- Carries one rotor of a 468 g folding drone, and one front corner when it stands.
- Datum: hinge pin axis, u outward along the arm, v forward, z = 0 at the beam's underside.
- Hinge: 3 mm pin fixed in the arm, with a collar 6 mm across and 0.9 mm high on top of the arm; seat below at z = 3.3, roof above at z = 18. The arm holds a spring, 8.2 mm across and 7 mm long, and a sliding hexagonal cam, 10.5 x 8.3 mm less 0.9 mm off one tip, that must not turn in it. The cam's long axis lies 60 degrees from u toward v. The arm folds back 120 degrees, between stops in the hull that meet its root.
- Motor: axis at u = 113, v = 3.5, face at z = 8.5, 24 mm bell, M2 holes in a 12 x 16 mm pattern.
- Ground at z = -49, under a 1.4 mm rubber pad.
- Houses a 42 x 12 mm controller board, a 16 x 7.1 mm lamp board shining outward and a 20 x 4.6 mm aerial, low down and away from the motor.
- A 2.8 mm lead and the aerial's 0.8 mm one enter beside the pin.
- Loads: 2.9 N thrust, 0.054 N m rotor torque.
- Outdoors; 50,000 a year. A separate lid closes the top.

Thrust gives about 0.3 N m near the hinge. Where the lead channel breaks out of the tongue, one wall of about 4 x 12.6 mm alone would see 3 MPa. ABS carries that easily, so I mould arm, motor pod and leg as one piece.

The beam is a trough open at the top, which takes the boards and wires from above. Its walls thin from 3.3 mm at the root to 1.2 mm at u = 38. The controller stands on edge, since 12 mm is wider than the trough. The tongue is hollow from below, and the lead runs there.

The pod is 25 mm across, just over the bell. Three of the motor's four holes are used; the outer one lies over the leg and the lamp board.

The leg is hollow for the aerial and tapers from 16.5 x 11.2 mm to 5.7 x 8.2 mm. It ends at z = -47.6, leaving the pad its 1.4 mm.

The part in CadQuery (millimetres):

```python
"""Front right arm. Built as the left one, with v pointing aft, and mirrored at the end."""

import math
import cadquery as cq

WALL = 1.2
DRAFT = 1.0
RIB_DRAFT = 0.6
LEAD_IN = 0.3
CLEAR = 2.0
WELL = 3.7
GRIP = 1.3  # plastic under a screw's head
BOARD = 1.0  # thickness of every circuit board
ARM_LENGTH = 113
FOLD = 120
FRONT_OFFSET = -3.5
ARM_ROOT, ARM_TIP = 6.5, 4.9  # half widths
TAPER_FROM = 27
RIM_ROOT = 21.2
RIM_TIP = 15
COVER_END = 99.8
FRONT_ROOT = [(26.5, 3), (12.9, -4.5), (14.6, -10)]
FRONT_TONGUE = [(1, 5.8), (-2, 0), (-2, -5.5), (12, -9.55)]
TONGUE_LOW, TONGUE_HIGH, KNUCKLE = 3.7, 16.3, 13
ROOT_WALL, ROOT_END = 3.3, 38  # walls of the tongue, which taper in the beam to WALL at u = ROOT_END
FRONT_CHANNEL = [(0, -12), (5, -12), (9, -6.9), (12, -6.55), (21.5, -6.55), (21.5, -2.7), (18.6, -0.2), (13, -0.6), (4, 1)]  # for the leads
FRONT_NECK = (13.6, -4.5)
RELIEF = 3.3
ARM_SCREWS, ARM_SEAT = [(34, 1), (88, 0)], 2.9
POD_D, POD_H = 25, 14
LEG = [(0.5, -6, 10.5, 5.6), (-18, 1, 10.1, 5.1), (-47.6, 3.6, 9.3, 4.1)]  # z, inner and outer face from the motor's axis, half width
LAMP_HALF, LAMP_LOW, LAMP_HIGH = 6.2, 2, 7.6
LAMP_BOARD_U = 6.4
ESC_U, ESC_SIZE = 61, (42, 12)  # speed controller
PIN_D = 3
PIN_PRESS = 0.03
HUB_D, HUB_TOP = 10, 17  # on the knuckle, under the collar
CAM_AF, CAM_LONG, CAM_FLAT, CAM_BASE = 8.3, 10.5, 6.4, 1.8  # a stretched hexagon, which enters its pocket only the right way round
CAM_LIFT = 1.1
CAM_LOBE = 70
CAM_RAMP = 22
SHELF = 3.3
SPRING_FITTED = 7
CAM_RISE = CAM_LIFT * (CAM_LOBE - FOLD / 2) / CAM_RAMP  # open or folded, the cams stand this far up their ramps and press the arm on its stop
CAM_STROKE = CAM_LIFT - CAM_RISE + 0.2
SPRING_SEAT = SHELF + CAM_RISE + CAM_LIFT + CAM_BASE
MOTOR_SEAT = 8.5  # above the arm's underside
MOTOR_HOLES = [(0, 8), (-6, 0), (0, -8), (6, 0)]  # M2 in the 12 x 16 pattern of 1806 motors
MOTOR_SCREWS = MOTOR_HOLES[:3]  # the fourth hole lies over the leg and the lamp
MOTOR_GRIP = 1.5


def oblong(x0, x1, y0, y1, radius=0.0):
    return [(x0, y0, radius), (x1, y0, radius), (x1, y1, radius), (x0, y1, radius)]


def centred(x, y, length, width):
    return oblong(x - length / 2, x + length / 2, y - width / 2, y + width / 2)


def slope(height, degrees):
    return abs(height) * math.tan(math.radians(degrees))


def outline(corners, inset=0.0, z=0.0):
    """The closed wire through corners at height z, moved inward by inset."""
    points = [cq.Vector(c[0], c[1], z) for c in corners]
    hand = math.copysign(1, sum(a.cross(b).z for a, b in zip(points, points[1:] + points[:1])))
    bends = []
    for k, point in enumerate(points):
        come = (point - points[k - 1]).normalized()
        go = (points[(k + 1) % len(points)] - point).normalized()
        point = point + cq.Vector(-come.y - go.y, come.x + go.x, 0) * (hand * inset / (1 + come.dot(go)))
        if len(corners[k]) > 2 and corners[k][2]:
            radius = max(corners[k][2] - inset * math.copysign(1, hand * come.cross(go).z), 0.25)
            half = come.getAngle(go) / 2
            reach = radius * math.tan(half)
            bends.append((point - come * reach, point + (go - come).normalized() * (radius / math.cos(half) - radius), point + go * reach))
        else:
            bends.append((point,))
    edges = []
    for bend, following in zip(bends, bends[1:] + bends[:1]):
        if len(bend) > 1:
            edges.append(cq.Edge.makeThreePointArc(*bend))
        edges.append(cq.Edge.makeLine(bend[-1], following[0]))
    return cq.Wire.assembleEdges(edges)


def prism(corners, z0, z1, draft=DRAFT, inset=0.0):
    """The outline holds at z0 and narrows by draft toward z1."""
    return cq.Solid.makeLoft([outline(corners, inset, z0), outline(corners, inset + slope(z1 - z0, draft), z1)], True)


def post(at, z0, z1, d, draft=0.0):
    """A round of diameter d at z0, narrowing by draft toward z1."""
    base = cq.Plane(origin=(at[0], at[1], z0), xDir=(0.6, 0.8, 0), normal=(0, 0, z1 - z0))
    height = abs(z1 - z0)
    if draft:
        solid = cq.Solid.makeCone(d / 2, d / 2 - slope(height, draft), height)
    else:
        solid = cq.Solid.makeCylinder(d / 2, height)
    return solid.moved(cq.Location(base))


def bore(mouth, floor, d):
    """A hole with a lead-in at its mouth."""
    profile = [(0, mouth), (d / 2 + LEAD_IN, mouth), (d / 2, mouth - LEAD_IN), (d / 2, floor), (0, floor)]
    plane = cq.Plane(origin=(0, 0, 0), xDir=(0.6, 0.8, 0), normal=(0.8, -0.6, 0))
    return cq.Workplane(plane).polyline(profile).close().revolve(360, (0, 0, 0), (0, 1, 0)).val()


def boss(at, tip, root, d, draft=RIB_DRAFT):
    """A drafted boss of diameter d at its tip."""
    return post(at, tip, root, d, -draft)


def rib(a, b, tip, root, thick, draft=RIB_DRAFT):
    """A drafted rib from a to b, of that size at its tip."""
    a, b = cq.Vector(a[0], a[1], 0), cq.Vector(b[0], b[1], 0)
    side = cq.Vector(a.y - b.y, b.x - a.x, 0).normalized() * (thick / 2)
    return prism([(p.x, p.y) for p in (a - side, b - side, b + side, a + side)], tip, root, -draft)


def block(x0, x1, y0, y1, z0, z1):
    return cq.Solid.makeBox(x1 - x0, y1 - y0, z1 - z0, cq.Vector(x0, y0, z0))


def tower(at, seat, root, well=WELL, grip=GRIP, wall=1.05):
    """A hollow screw tower from root to seat: its outside, and the well for the screw's head."""
    return boss(at, seat, root, well + 2 * wall), boss(at, seat - grip, root - 2, well)


def group(*shapes):
    return cq.Workplane().newObject(shapes)


def cam_plan():
    return [(s * x, s * y, 0.5) for s in (1, -1) for x, y in ((CAM_LONG / 2, 0), (CAM_FLAT / 2, CAM_AF / 2), (-CAM_FLAT / 2, CAM_AF / 2))]


def cam_pocket(mouth, floor, play):
    """The pocket that keys a detent cam, with its lead-in."""
    levels = ((-LEAD_IN, mouth), (0, mouth + LEAD_IN), (slope(floor - mouth, 0.8), floor))
    return cq.Solid.makeLoft([outline(cam_plan(), inset - play / 2, z) for inset, z in levels], True)


def arm_plan(shift=0.0, end=ARM_LENGTH - 9):
    """An arm seen from above; shift moves its root outward."""
    v = FRONT_OFFSET
    tip = ARM_ROOT + (ARM_TIP - ARM_ROOT) * (end - TAPER_FROM) / (COVER_END - TAPER_FROM)
    root = [(u + shift, w) for u, w in FRONT_ROOT]
    return [*root, (TAPER_FROM + 4, v - ARM_ROOT), (end, v - tip), (end, v + tip), (TAPER_FROM + 4, v + ARM_ROOT)]


def arm_slope(root, tip):
    """The plane through a height at the arm's root and one at its tip."""
    run = COVER_END - TAPER_FROM
    return cq.Plane(origin=(TAPER_FROM, 0, root), xDir=(run, 0, tip - root), normal=(root - tip, 0, run))


def root_relief():
    """The room round the tongue; the beam's end leans away from it."""
    root = FRONT_ROOT
    return prism([(root[0][0], 50), *root, (root[-1][0], -50), (-40, -50), (-40, 50)], TONGUE_LOW, 50, -RIB_DRAFT, -0.4)


def arm_room():
    v, more = FRONT_OFFSET, ROOT_WALL - WALL
    (u0, v0), (u1, v1), (u2, v2), _, *tips, _ = arm_plan(0.9 + more, ARM_LENGTH - 6)

    def inward(u, w):
        return u + (u1 - u) * more / abs(w - v1), w - math.copysign(more, w - v)

    half = ARM_ROOT + (ARM_TIP - ARM_ROOT) * (ROOT_END - TAPER_FROM - 4) / (COVER_END - TAPER_FROM - 4)
    return prism([inward(u0, v0), (u1, v1), inward(u2, v2), (ROOT_END, v - half), *tips, (ROOT_END, v + half)], RIM_ROOT + 3, WALL, DRAFT, WALL - 0.05)


def tongue_plan(shift):
    """The tongue reaches into the arm's root by this shift."""
    v, half = FRONT_OFFSET, ARM_ROOT - 0.45
    root = [(u + shift, max(min(w, v + half), v - half)) for u, w in FRONT_ROOT]
    return [*root[::-1], (14, v + half), *FRONT_TONGUE]


def tongue():
    return prism(tongue_plan(2.5), TONGUE_LOW, TONGUE_HIGH)


def tongue_room():
    """A channel for the leads from the knuckle into the beam, open underneath and cored up to the tongue's roof."""
    plan = FRONT_CHANNEL
    core = prism(tongue_plan(20), -2, TONGUE_HIGH - ROOT_WALL, DRAFT, ROOT_WALL - 0.3).intersect(prism(plan, -2, TONGUE_HIGH, DRAFT, 0.02))
    u, v = FRONT_NECK
    neck = rib((u, v - 6), (u, v + 6), -3, TONGUE_HIGH, 1.6, DRAFT).cut(prism(centred(u, v, 9, RELIEF - 0.1), 9.2, -4, -RIB_DRAFT))
    return prism(plan, -2, 8.8, DRAFT).fuse(core).cut(neck, boss((0, 0), -3, TONGUE_HIGH, KNUCKLE - 0.9, DRAFT))


def leg_body(inset=0.0):
    v = FRONT_OFFSET
    rows = [(WALL + 0.5, *LEG[0][1:]), *LEG[1:-1], (LEG[-1][0] - 0.5, *LEG[-1][1:])] if inset else LEG
    return cq.Solid.makeLoft(
        [outline(oblong(ARM_LENGTH + u0, ARM_LENGTH + u1, v - half, v + half, 1.6), inset, z) for z, u0, u1, half in rows], True
    )


def motor_towers():
    """In a front arm the inner tower runs on down into the leg."""
    v = FRONT_OFFSET
    room = post((ARM_LENGTH, v), 0.5, POD_H, POD_D - 0.8).fuse(leg_body(0.4))
    towers = [tower((ARM_LENGTH + x, v + y), MOTOR_SEAT, -9 if x else 0.5, 4.3, MOTOR_GRIP, WALL) for x, y in MOTOR_SCREWS]
    return [(outside.intersect(room), well) for outside, well in towers]


def make_front_left_arm():
    v = FRONT_OFFSET
    motor = (ARM_LENGTH, v)
    seats = motor_towers() + [tower((u, v + w), ARM_SEAT, 0.5) for u, w in ARM_SCREWS]

    arm = (
        cq.Workplane(obj=prism(arm_plan(), RIM_ROOT + 3, 0, DRAFT, -0.05))
        .cut(cq.Workplane(arm_slope(RIM_ROOT, RIM_TIP)).rect(400, 200).extrude(50))
        .cut(group(post(motor, POD_H, 30, POD_D + 0.3), root_relief()))
        .union(group(
            post(motor, POD_H, 0, POD_D, DRAFT),
            tongue(),
            post((0, 0), TONGUE_LOW, TONGUE_HIGH, KNUCKLE, DRAFT),
            boss((0, 0), HUB_TOP, TONGUE_HIGH - 0.5, HUB_D, DRAFT),
            leg_body(),
        ))
    )

    # beam and pod are hollow from above, the tongue from below
    pod_room = post(motor, POD_H + 1, WALL, POD_D - 2 * WALL, DRAFT)
    arm = arm.cut(group(arm_room(), pod_room, tongue_room(), leg_body(WALL)))

    # the knuckle's pocket for spring and cam
    pocket = cam_pocket(TONGUE_LOW, SPRING_SEAT + CAM_STROKE + 0.2, 0.35)
    arm = arm.cut(group(
        pocket.moved(cq.Location((0, 0, 0), (0, 0, 1), -FOLD / 2)),
        post((0, 0), SPRING_SEAT + CAM_STROKE, SPRING_SEAT + SPRING_FITTED, CAM_AF + 0.22, 0.8),
    )).union(boss((0, 0), SPRING_SEAT + CAM_STROKE, TONGUE_HIGH - 0.5, 5.5, DRAFT))

    # seats for motor, cover, speed controller and lamp board
    esc = [ESC_U + s * ESC_SIZE[0] / 2 for s in (-1, 1)]
    lamp_board = ARM_LENGTH + LAMP_BOARD_U - 0.85
    pod_inside = post(motor, 0, POD_H, POD_D - 1.2)
    webs = [rib((ARM_LENGTH, v + s * 8), (ARM_LENGTH, v + s * 13), MOTOR_SEAT, 0.5, 6).intersect(pod_inside) for s in (1, -1)]
    webs += [rib((u, v + w), (u, v + ARM_ROOT - 1), ARM_SEAT, 0.5, 5.4) for u, w in ARM_SCREWS if w]
    arm = arm.union(group(
        *[outside for outside, _ in seats],
        *webs,
        *[block(u - 2, u + 2, v - 1.8, v + 1.8, 0.5, 3.8) for u in esc],
        *[rib((lamp_board, v + s * 7.3), (lamp_board, v + s * 10.2), 6, 0.5, 1.3) for s in (1, -1)],
    ))
    return arm.cut(group(
        *[well for _, well in seats],
        *[post((ARM_LENGTH + x, v + y), 0, 12, 2.3) for x, y in MOTOR_SCREWS],
        *[post((u, v + w), 0, 6, CLEAR) for u, w in ARM_SCREWS],
        block(esc[0] - 0.1, esc[1] + 0.1, v - BOARD / 2 - 0.05, v + BOARD / 2 + 0.05, WALL + 0.1, 5),
        bore(HUB_TOP, SPRING_SEAT, PIN_D - PIN_PRESS),
        block(ARM_LENGTH + 9.3, ARM_LENGTH + 45, v - LAMP_HALF, v + LAMP_HALF, LAMP_LOW, LAMP_HIGH),
    ))


result = make_front_left_arm().mirror("XZ")
```
